On the back of a training glove sits a small box that covers an air manifold. Design its lid. The datum is the middle of the box's back: x across the hand, y toward the fingers, z outward.

- The base's rim is at z = 11. It measures 65 x 37 mm, with sides bowed by 2 mm, 6 mm corners and 1.7 mm walls.
- The manifold is a 7 mm cylinder, 52.4 mm long with its end plugs, along x at y = 5, z = 11. A gate mark may stand proud at the middle of its top.
- Four 5 mm tubes leave toward +y at x = -21, -7, 7 and 21. Toward -y, a 5 mm tube and a 6 mm hose leave at x = -21 and 21, either way round. The hose must be held against a pull.
- Two 2.2 x 9.5 mm screws come from behind at x = ±27, y = -8, with their heads seated at z = 2.2. The base offers round seats there, 5.1 mm across with floors at z = 3.9.
- A flat plate is glued on top.
- 40,000 a year.

The lid must close over the manifold, grip one hose and take screws from below. Bosses, notches and a hollow in one piece call for injection-moulded ABS, which also takes glue for the plate.

The lid is 5.5 mm high. Its ceiling clears the manifold by 0.3 mm and leaves a 1.7 mm roof, equal to the walls. A shallow dish in the ceiling makes room for the gate mark. The sides lean 1.5° to leave the mould.

Half of each tube's way is cut in the rim. The four finger notches have a radius of 2.9 mm, so 5 mm tubes lie free. Both notches on the other side have 2.7 mm, which squeezes a 6 mm hose by 0.3 mm all round, whichever side it leaves.

Two bosses, 4.7 mm at their tips, reach down to z = 3.9 and locate in the base's seats with 0.2 mm of play. The screws reach 7.8 mm into the bosses, about 6 mm of it at full thread, and the pilot holes run 2.1 mm deeper than their points.

The model, in CadQuery:

```python
"""Box lid. In the base's frame."""

import math
import cadquery as cq

TUBE = (5, 3)
LINE = (6, 4)
GALLERY_D = 7
GALLERY_UP = 5
GALLERY_PLAY, HOSE_GRIP = 0.3, 0.3  # room over the manifold; the box pinches the hose against a pull
OUTLETS = (-21, -7, 7, 21)
BOX_PLAN = (65, 37, 2, 2, 6)  # width, height, bow of the long and of the short sides, corner radius
BOX_BASE, BOX_LID, BOX_WALL, BOX_TAPER = 11, 5.5, 1.7, 1.5
BOX_SCREW, BOX_SEAT = (27, -8), 2.2  # past the glove's edge at the wrist, where a driver reaches them from behind


def cushion(plan, inset=0):
    """A rectangle with bowed sides and round corners."""
    wide, deep, bow_long, bow_short, corner = plan
    long_r, short_r = wide**2 / (8 * bow_long), deep**2 / (8 * bow_short)
    x, y = wide / 2 - inset, deep / 2 - inset

    # centre of the corner arc, which touches a long and a short side
    long_y, short_x = deep / 2 - long_r, wide / 2 - short_r
    apart = math.hypot(short_x, long_y)
    to_corner, to_short = long_r - corner, short_r - corner
    long_a = math.atan2(-long_y, short_x) - math.acos(
        (to_corner**2 + apart**2 - to_short**2) / (2 * to_corner * apart)
    )
    cx, cy = to_corner * math.cos(long_a), long_y + to_corner * math.sin(long_a)
    short_a = math.atan2(cy, cx - short_x)

    # ends and middle of the corner arc
    r = corner - inset
    (sx, sy), (mx, my), (lx, ly) = [
        (cx + r * math.cos(a), cy + r * math.sin(a)) for a in (short_a, (short_a + long_a) / 2, long_a)
    ]
    return (
        cq.Workplane("XY")
        .moveTo(sx, -sy)
        .threePointArc((x, 0), (sx, sy))
        .threePointArc((mx, my), (lx, ly))
        .threePointArc((0, y), (-lx, ly))
        .threePointArc((-mx, my), (-sx, sy))
        .threePointArc((-x, 0), (-sx, -sy))
        .threePointArc((-mx, -my), (-lx, -ly))
        .threePointArc((0, -y), (lx, -ly))
        .threePointArc((mx, -my), (sx, -sy))
        .close()
        .val()
    )


def tapered(plan, inset, z, high, angle, edge=0):
    """A cushion raised from z with its sides leaning in, and its far edge rounded."""
    lean = high * math.tan(math.radians(angle))
    bottom = cushion(plan, inset).translate(cq.Vector(0, 0, z))
    top = cushion(plan, inset + lean).translate(cq.Vector(0, 0, z + high))
    block = cq.Workplane(obj=cq.Solid.makeLoft([bottom, top], True))
    if edge:
        block = block.faces(">Z").edges().fillet(edge)
    return block


def peg(d, high, angle):
    """A drafted pin that is d across at its tip, on z = 0, and grows toward z = high."""
    root = d / 2 + abs(high) * math.tan(math.radians(angle))
    way = 1 if high > 0 else -1
    return cq.Workplane(obj=cq.Solid.makeCone(d / 2, root, abs(high), cq.Vector(0, 0, 0), cq.Vector(0, 0, way)))


MANIFOLD_BARBS = [*[(y, 1, TUBE) for y in OUTLETS], (OUTLETS[0], -1, TUBE), (OUTLETS[3], -1, LINE)]  # place, way, tube

BOX_SCREWS = [(way * BOX_SCREW[0], BOX_SCREW[1]) for way in (-1, 1)]
BOX_TOWER = BOX_SEAT + BOX_WALL  # the lid's bosses stand on this height

roof = BOX_BASE + GALLERY_D / 2 + GALLERY_PLAY
lid = tapered(BOX_PLAN, 0, BOX_BASE, BOX_LID, BOX_TAPER)
lid = lid.cut(tapered(BOX_PLAN, BOX_WALL, BOX_BASE, roof - BOX_BASE, BOX_TAPER, 0.6))
lid = lid.cut(peg(4, -1, 30).translate((0, GALLERY_UP, roof + 0.4)))  # room for the manifold's gate mark
for x, y in BOX_SCREWS:
    lid = lid.union(peg(4.7, roof - BOX_TOWER + 0.5, 0.5).translate((x, y, BOX_TOWER)))
    lid = lid.cut(peg(1.65, BOX_TOWER - roof + 1, 0.5).translate((x, y, roof - 1)))

# Ways for the tubes along the seam between base and lid. Either lower one pinches the hose, for either hand.
for x, way, _ in MANIFOLD_BARBS:
    notch = (
        cq.Workplane("XZ", origin=(x, 10 * way, BOX_BASE))
        .circle(TUBE[0] / 2 + 0.4 if way > 0 else LINE[0] / 2 - HOSE_GRIP)
        .extrude(-20 * way)
    )
    lid = lid.cut(notch)

result = lid
```
